- Weight on the inner side of a wrapping robot that always circles to the right, so that it doesn't tip outward.
- Twelve pieces lie in one stack on a flat steel deck, at least 32 kg in all. A fitter places them one by one by hand.
- Datum: the rear of two upright M10 bolts through the deck. The front bolt stands 110 mm ahead of it. Both are put in from above once the plates are stacked, heads on top and nuts under the deck.
- Room from the datum: 45 mm to the rear (cabinet), 210 mm ahead (curved cover), 61 mm toward the middle (battery stops), 71 mm outward (cover fittings), 300 mm up.
- Load: own weight, and cornering at up to 3 m/s².
- Under a cover, dry.
- 3,600 a year.

Weight per euro is what counts, and plain steel plate gives it with no mould or pattern. I cut rectangles of 210 x 115 mm from 16 mm S235 by laser. Each weighs 3.0 kg, easy to lower into place with one hand, and twelve make 36 kg in a stack 192 mm high.

The width of 115 mm leaves about 4 mm to the battery stops and 14 mm to the cover's fittings. The bolts are not central in the room, so the holes are not central in the plate: it reaches 33 mm behind the rear bolt and 67 mm past the front one. Holes of 12 mm let the M10 bolts drop through a tall stack without binding. Corners are rounded to 10 mm for the hands that carry them.

The part in build123d (millimetres):

```python
"""Ballast A.

The origin is the middle of the plate's underside, not the rear bolt, whose hole is at x = -72.
x points ahead, y toward the robot's middle, z up.
"""

from math import radians, sin, tan
from build123d import *

BALLAST_A = (210, 115, 16)
BALLAST_A_HOLES = (-72, 38)
CUT = Mode.SUBTRACT


def outline(points, plane=Plane.XY):
    """A closed sketch through the corners; a third number rounds that corner."""
    ends, middles = [], []
    for before, corner, after in zip([points[-1], *points], points, [*points[1:], points[0]]):
        p, r = Vector(corner[:2]), corner[2] if len(corner) > 2 else 0
        a, b = (Vector(before[:2]) - p).normalized(), (Vector(after[:2]) - p).normalized()
        half = radians(a.get_angle(b)) / 2
        ends.append((p + a * (r / tan(half)), p + b * (r / tan(half))))
        middles.append(p + (a + b).normalized() * (r / sin(half) - r) if r else None)
    with BuildSketch(plane) as sketch:
        with BuildLine():
            for (start, end), middle, (onward, _) in zip(ends, middles, [*ends[1:], ends[0]]):
                if middle is not None:
                    ThreePointArc(start, middle, end)
                if (onward - end).length > 1e-6:
                    Line(end, onward)
        make_face()
    return sketch.sketch


def prism(points, z0, z1, plane=Plane.XY, mode=Mode.ADD):
    extrude(outline(points, plane.offset(z0)), z1 - z0, dir=plane.z_dir, mode=mode)


def slab(xs, ys, zs, r=0, plane=Plane.XY, mode=Mode.ADD):
    prism([(xs[0], ys[0], r), (xs[1], ys[0], r), (xs[1], ys[1], r), (xs[0], ys[1], r)], *zs, plane, mode)


def rod(d, z0, z1, points=((0, 0),), plane=Plane.XY, mode=Mode.ADD):
    with Locations(plane), Locations(*[(x, y, (z0 + z1) / 2) for x, y in points]):
        Cylinder(d / 2, abs(z1 - z0), mode=mode)


def holes(d, points=((0, 0),), z0=-1, z1=30, plane=Plane.XY):
    rod(d, z0, z1, points, plane, CUT)


l, w, t = BALLAST_A
with BuildPart() as part:
    slab((-l / 2, l / 2), (-w / 2, w / 2), (0, t), 10)
    holes(12, [(x, 0) for x in BALLAST_A_HOLES])

result = part.part
```
